- The point where the line crew bolts the earth conductor to the steel box of a pole-mounted circuit breaker. 1,000 a year.
- It sits on the outer face of the left end plate, 4 mm mild steel, which is powder-coated with everything that is fixed to it. Its axis is 27 mm above the mounting face.
- The plate's foot folds outward below it, and its upper face is 4 mm above the mounting face.
- Behind the pad the plate has a 13.5 mm hole. This lies below the sealed floor, so a bolt may enter it.
- The cable lug has a 13 mm hole. It is held by an M12 x 25 bolt, with two washers 24 mm across and 2.5 mm thick and a spring washer 3 mm thick.
- The contact face must stay conductive for years in rain and frost, and the bolt must come undone again.

Paint must not lie in the earth's path, and bare mild steel would rust. The pad is therefore turned from 304 stainless bar, welded to the end plate, and capped while the box is coated. Its face stays bare.

It is 30 mm across, so the 24 mm washer lies wholly on bare metal. Its lower edge is 27 − 15 = 12 mm above the mounting face, which is 8 mm clear of the foot.

The height of 14 mm is all M12 thread, more than one bolt diameter; the 4 mm end plate alone could not hold such a bolt. Without a cable lug the bolt reaches 25 − 8 = 17 mm in. Its tip then passes 3 mm into the hole in the plate and does not bottom.

A stainless bolt can seize in a stainless thread. The bolt's thread is therefore coated with anti-seize paste before it is screwed in, so that it comes undone again.

CAD program (CadQuery, mm):

```python
"""Earth pad. Welded to the end plate and left bare, so that no paint lies in the earth's path."""

import cadquery as cq

EARTH_PAD = (12, 30, 14)


def make_ring(bore, outside, long, edge):
    return (
        cq.Workplane("XY")
        .circle(outside / 2)
        .extrude(long)
        .edges("%CIRCLE")
        .chamfer(edge)
        .faces(">Z")
        .workplane()
        .hole(bore)
    )


result = make_ring(*EARTH_PAD, 0.5)
```
